Design the removable panel that closes one long side of a roller cart below its deck. Measure from the left seam, the lower edge and the frame's outer face. The seams with the end housings are 1390 mm apart. M6 threads in the frame lie in five columns, from 28 mm inside one seam to 28 mm inside the other, at heights of 20 and 566 mm. A rail's top face at 583 mm has three more, in the middle columns, 31 mm behind the frame's face.

A 150 × 100 mm fork tube opens at 770 mm along and 167 mm up. Above the rail the deck is open from 20 to 1346 mm. Its end roller, 76 mm across, has its axis 690 mm up and 59.6 mm behind the face. No gap to that roller may exceed 5 mm. Sixty a year.

The panel has to cover the side and then step inward to guard the end roller. One 3 mm S235 sheet does both with two folds: a ledge that lies on the rail and an upstand 52 mm behind the frame's face. The folds also stiffen the long upper edge.

The upstand ends 648 mm up. From there its inner corner is 42.5 mm from the roller's axis, so the gap is 4.5 mm. It runs the full 1316 mm at this height, since nothing stands in its way. Cut back by only 35 mm at one end, it would leave the roller unguarded there: the gap down to the ledge would be 67 mm against the 5 mm allowed, and fingers could reach the turning roller.

Below the ledge the panel is 1388.5 mm long, for an even seam. Above, it is 1316 mm and stays 5 mm inside the deck opening at each end. The fork window is 154 × 104 mm, 2 mm clear all round. Thirteen 6.6 mm holes take the screws. Exposed edges are broken by 0.3 mm on the outside before painting.

CAD program (CadQuery, mm):

```python
"""Near skirt. The left seam is at X = 710; Y = 0 is the frame's outer face, with Y running inward, and Z = 0 is the lower edge."""

import math
import cadquery as cq

CLEAR = {3: 3.4, 4: 4.5, 5: 5.5, 6: 6.6, 8: 9, 10: 11, 12: 13.5, 16: 17.5}  # ISO 273 medium
BEARER = (140, 70, 114, 14)  # 43 kg/m rail: height, head, foot, web
RAIL = (80, 43, 80, 8)  # 15 kg/m running rail
RAIL_TOP = BEARER[0] + RAIL[0]
WIDTH = 1800
CLEARANCE = 50
BOTTOM = RAIL_TOP + CLEARANCE
SKIN, SKIRT = 5, 3
SKIRT_R = 3
EDGE_BREAK = 0.3  # ground on the cut edges that a hand meets, on pieces too large to tumble
INNER = WIDTH / 2 - SKIN  # inside of the housings
SHIM = 2
FRAME = INNER - SHIM  # outside of the welded frame; shims to suit fill the gap at the housings' screws, whose holes are spotted through the panels
DECK = (730, 2056)  # the open deck between the housings
SEAM = (710, 2100)  # where the skirts meet the housings
SEAM_GAP = 1.5
LEDGE_Z, LEDGE = 856, 52
NIP = 4.5
WINDOW_PLAY = 2
SKIRT_SCREW_X = [SEAM[0] + 28 + k * (SEAM[1] - SEAM[0] - 56) / 4 for k in range(5)]
SKIRT_SCREW_Z, LOW_SCREW_Z, LEDGE_SCREW_Y = 836, 290, 862
FORK, FORK_X, FORK_Z = (150, 100, 8), (430, 1480), 437
CHAIN_PITCH = 15.875
LOOP_SPAN = 7.5
ROLLERS = 15
ROLLER_D = 76
ROLLER_Z = 960
ROLLER_PITCH = LOOP_SPAN * CHAIN_PITCH
ROLLER_Y = [(k - (ROLLERS - 1) / 2) * ROLLER_PITCH for k in range(ROLLERS)]

SKIRT_X = sum(SEAM) / 2
SKIRT_SCREWS = [(x, z) for x in SKIRT_SCREW_X for z in (LOW_SCREW_Z, SKIRT_SCREW_Z)]
SKIRT_SHOULDER = LEDGE_Z - SKIRT - SKIRT_R
UPSTAND_Z = ROLLER_Z - math.sqrt((ROLLER_D / 2 + NIP) ** 2 - (FRAME - LEDGE - ROLLER_Y[-1]) ** 2)  # guards the end roller


def fork_window(x):
    return (
        cq.Workplane("XZ")
        .center(x, FORK_Z - BOTTOM)
        .rect(FORK[0] + 2 * WINDOW_PLAY, FORK[1] + 2 * WINDOW_PLAY)
        .extrude(SKIRT)
        .edges("|Y")
        .fillet(3)
    )


as_cut = False

ledge = LEDGE_Z - BOTTOM
shoulder = SKIRT_SHOULDER - BOTTOM
upstand = UPSTAND_Z - BOTTOM
span = DECK[1] - DECK[0] - 2 * SKIN
outer_r = SKIRT_R + SKIRT

# folded sheet: panel, ledge and upstand
skirt = (
    cq.Workplane("YZ", origin=(DECK[0] + SKIN, 0, 0))
    .vLineTo(shoulder)
    .tangentArcPoint((SKIRT_R, SKIRT_R))
    .hLineTo(LEDGE - outer_r)
    .tangentArcPoint((outer_r, outer_r))
    .vLineTo(upstand)
    .hLine(-SKIRT)
    .vLineTo(ledge + SKIRT_R)
    .tangentArcPoint((-SKIRT_R, -SKIRT_R))
    .hLineTo(SKIRT_R)
    .tangentArcPoint((-outer_r, -outer_r))
    .vLineTo(0)
    .close()
    .extrude(span)
)

# full width below the shoulders
skirt = skirt.union(
    cq.Workplane("XY")
    .box(SEAM[1] - SEAM[0] - SEAM_GAP, SKIRT, shoulder, centered=(True, False, False))
    .translate((SKIRT_X, -SKIRT, 0))
)

skirt = skirt.cut(fork_window(FORK_X[1]))

# screw holes in the panel and in the ledge
skirt = skirt.cut(
    cq.Workplane("XZ")
    .pushPoints([(x, z - BOTTOM) for x, z in SKIRT_SCREWS])
    .circle(CLEAR[6] / 2)
    .extrude(SKIRT)
)
skirt = skirt.cut(
    cq.Workplane("XY", origin=(0, 0, ledge))
    .pushPoints([(x, FRAME - LEDGE_SCREW_Y) for x in SKIRT_SCREW_X[1:-1]])
    .circle(CLEAR[6] / 2)
    .extrude(-SKIRT)
)

if not as_cut:
    # outline and window of the panel; the shoulders lie in the seams
    edges = skirt.edges("<Y").filter(lambda e: e.Center().z < shoulder - 1 and not e.IsClosed()).vals()
    # ends of the bends, the ledge and the upstand, then the top of the upstand
    places = [
        (x, y, z)
        for x in (DECK[0] + SKIN, DECK[1] - SKIN)
        for y, z in (
            (-SKIRT, ledge),
            (LEDGE / 2, ledge),
            (LEDGE - outer_r, ledge + SKIRT_R),
            (LEDGE - SKIRT, (ledge + upstand) / 2),
        )
    ]
    places.append((sum(DECK) / 2, LEDGE - SKIRT, upstand))
    edges += [skirt.edges(cq.selectors.NearestToPointSelector(p)).val() for p in places]
    skirt = skirt.newObject(edges).chamfer(EDGE_BREAK)

result = skirt
```
